This deck ties a delivery robot's tower together at the top and carries the electronics under the cover. Datum: centreline, wheel axle, 922 above the floor; y runs backward. The locker reaches 4 below the datum; stay within 25 above.

- Uprights: inner faces at x ±164, over y −158 to 36 and 133 to 208. M5 threads at y −135, 20, 150, 188, 16.5 up.
- Fascia: back face at y −209, M4 holes at x ±120, 16.5 up. A light bar's plug and screws need access from behind within x ±65.
- Cover: slides 8 forward onto place. Studs at x ±138, y −192, neck 5 × 3.2, head 9. M4 threads above x ±60, y 231.
- Screen computer, router and loudspeaker, 0.34 kg in all, centred at (0, 105), (112, 165) and (0, 185), with M3 screws.
- Cables enter from both sides between the uprights.

Allow 150 N on the cover. 3,000 a year.

A shallow tray joins everything: 3 mm 5052-H32 sheet, which bends at a radius of one thickness, with 24 mm flanges turned up. They carry the upright and fascia screws and keep the underside flat above the locker.

The side flanges are cut away from y 36 to 133, which leaves a 97 mm way in for cables on each side. The front flange is open for 136 mm at the middle, so the light bar's plug and screws can be reached. Holes of 5.4 mm beside the opening take M4 clinch nuts for the fascia.

The cover's studs drop through 10 mm holes and slide into 5.4 mm slots. The 3 mm sheet leaves 0.2 mm under their heads. Two tongues, 24 mm wide, reach back to the cover's rear screws; 150 N on one, 27 mm out, means 113 MPa, below yield.

The electronics screw into M3 threads cut in the sheet, six turns each, enough for such light units.

The part in FreeCAD (millimetres):

```python
"""Top deck. z counts from the floor: the brief's datum lies at z = 922."""

import math
import FreeCAD as App
import Part
from FreeCAD import Vector

HALF_W = 203
LEFT = -1
RIGHT = 1
SIDES = (LEFT, RIGHT)
CLINCH_D = 5.4
FASCIA_Y = -209
SHEET_T = 3
FLANGE_H = 24
DECK_FACE = 922  # height of the flat face
FLANGE_SCREW = 16.5
UPRIGHT_X = 164
FRONT_UPRIGHT_Y = (-158, 36)
REAR_UPRIGHT_Y = (133, 208)
STUD_NECK, STUD_HEAD, KEYHOLE_L = (5, 3.2), (9, 2), 8
TOP_BAY_Z = DECK_FACE + SHEET_T
CURTAIN_SCREW_X = 60
ANDROID_AT, ROUTER_AT, SPEAKER_AT = (0, 105), (112, 165), (0, 185)
X, Y, Z = Vector(1, 0, 0), Vector(0, 1, 0), Vector(0, 0, 1)
CLEAR = {3: 3.4, 4: 4.5, 5: 5.5, 6: 6.6, 8: 9}  # ISO 273 medium


def grid(xs, ys, zs):
    return [(x, y, z) for x in xs for y in ys for z in zs]


def both(size, middle=0):
    return (middle - size, middle + size)


def moved(place, points):
    return [tuple(place.multVec(Vector(*point))) for point in points]


def holes(points, way, d, depth):
    """Cylinders from each point along way."""
    return [Part.makeCylinder(d / 2, depth, Vector(*point), way) for point in points]


def outline(points):
    """A face with square corners; the fourth number is the corner's radius."""
    corners = [Vector(*point[:3]) for point in points]
    bends = []
    for i, corner in enumerate(corners):
        radius = points[i][3]
        back = (corners[i - 1] - corner).normalize() * radius
        on = (corners[(i + 1) % len(corners)] - corner).normalize() * radius
        middle = corner + (back + on) * (1 - math.sqrt(0.5))
        bends.append((corner + back, middle, corner + on, radius))
    edges = []
    for i, (start, middle, end, radius) in enumerate(bends):
        edges.append(Part.LineSegment(bends[i - 1][2], start).toShape())
        if radius > 0:
            edges.append(Part.Arc(start, middle, end).toShape())
    return Part.Face(Part.Wire(edges))


def oblong(xs, ys, radius, zs):
    """A block with rounded upright edges."""
    (x0, x1), (y0, y1), (z0, z1) = sorted(xs), sorted(ys), sorted(zs)
    corners = [(x0, y0), (x1, y0), (x1, y1), (x0, y1)]
    return outline([(x, y, z0, radius) for x, y in corners]).extrude(Z * (z1 - z0))


def level(points, z):
    return [(x, y, z) for x, y, _ in points]


FLANGE_LINE = DECK_FACE + FLANGE_SCREW
DECK_SCREW_Y = (-135, 20, 150, 188)
FASCIA_SCREWS = grid(both(120), [FASCIA_Y], [FLANGE_LINE])
COVER_STUDS, COVER_SCREWS = (grid(both(x), [y], [DECK_FACE]) for x, y in ((138, -192), (60, 231)))
ANDROID_SCREWS, ROUTER_SCREWS, SPEAKER_SCREWS = grid(both(48), both(40), [2]), grid(both(35), [-25], [2]), grid(both(40), [9], [2])
TOP_UNITS = [App.Placement(Vector(*at, TOP_BAY_Z), App.Rotation(Z, turn)) for at, turn in ((ANDROID_AT, 0), (ROUTER_AT, 180), (SPEAKER_AT, 0))]
TOP_UNIT_SCREWS = [p for place, pattern in zip(TOP_UNITS, (ANDROID_SCREWS, ROUTER_SCREWS, SPEAKER_SCREWS)) for p in moved(place, pattern)]

DECK_REAR_Y, DECK_NOSE_HALF = 204, 150

# A tray with a front flange and side flanges; bends have an inside radius of one thickness
tip = DECK_FACE + FLANGE_H
relief = UPRIGHT_X - 3 * SHEET_T
tray_y = FRONT_UPRIGHT_Y[0]
inner_x = UPRIGHT_X - SHEET_T
tray = outline([
    (-UPRIGHT_X, tray_y, tip, 0),
    (-UPRIGHT_X, tray_y, DECK_FACE, 2 * SHEET_T),
    (UPRIGHT_X, tray_y, DECK_FACE, 2 * SHEET_T),
    (UPRIGHT_X, tray_y, tip, 0),
    (inner_x, tray_y, tip, 0),
    (inner_x, tray_y, TOP_BAY_Z, SHEET_T),
    (-inner_x, tray_y, TOP_BAY_Z, SHEET_T),
    (-inner_x, tray_y, tip, 0),
]).extrude(Y * (DECK_REAR_Y - tray_y))
nose = outline([
    (-DECK_NOSE_HALF, FASCIA_Y, tip, 0),
    (-DECK_NOSE_HALF, FASCIA_Y, DECK_FACE, 2 * SHEET_T),
    (-DECK_NOSE_HALF, 0, DECK_FACE, 0),
    (-DECK_NOSE_HALF, 0, TOP_BAY_Z, 0),
    (-DECK_NOSE_HALF, FASCIA_Y + SHEET_T, TOP_BAY_Z, SHEET_T),
    (-DECK_NOSE_HALF, FASCIA_Y + SHEET_T, tip, 0),
]).extrude(X * (2 * DECK_NOSE_HALF))

cuts = []
for side in SIDES:
    cuts.append(oblong((side * relief, side * HALF_W), (FRONT_UPRIGHT_Y[1], REAR_UPRIGHT_Y[0]), 2, (DECK_FACE, tip)))
    cuts += holes(grid([side * UPRIGHT_X], DECK_SCREW_Y, [FLANGE_LINE]), X * -side, CLEAR[5], SHEET_T)
cuts += holes(FASCIA_SCREWS, Y, CLINCH_D, SHEET_T)
cuts.append(oblong(both(CURTAIN_SCREW_X + 8), both(30, FASCIA_Y), 4, both(FLANGE_H, TOP_BAY_Z)))  # for the light curtain's plug and screws

tabs = [oblong(both(12, x), (DECK_REAR_Y - 10, y + 7), 4, (z, TOP_BAY_Z)) for x, y, z in COVER_SCREWS]

slot = STUD_NECK[0] / 2 + 0.2
for x, y, z in COVER_STUDS:
    cuts.append(oblong(both(slot, x), (y - slot, y + KEYHOLE_L), slot - 0.5, (z, TOP_BAY_Z)))
    cuts += holes([(x, y + KEYHOLE_L, z)], Z, STUD_HEAD[0] + 1, SHEET_T)
for d, points in [(3, TOP_UNIT_SCREWS), (CLEAR[4], COVER_SCREWS)]:
    cuts += holes(level(points, DECK_FACE), Z, d, SHEET_T)

deck = tray.multiFuse([nose] + tabs).removeSplitter()
for tool in cuts:
    deck = deck.cut(tool)

result = deck.removeSplitter()
Part.show(result)
```
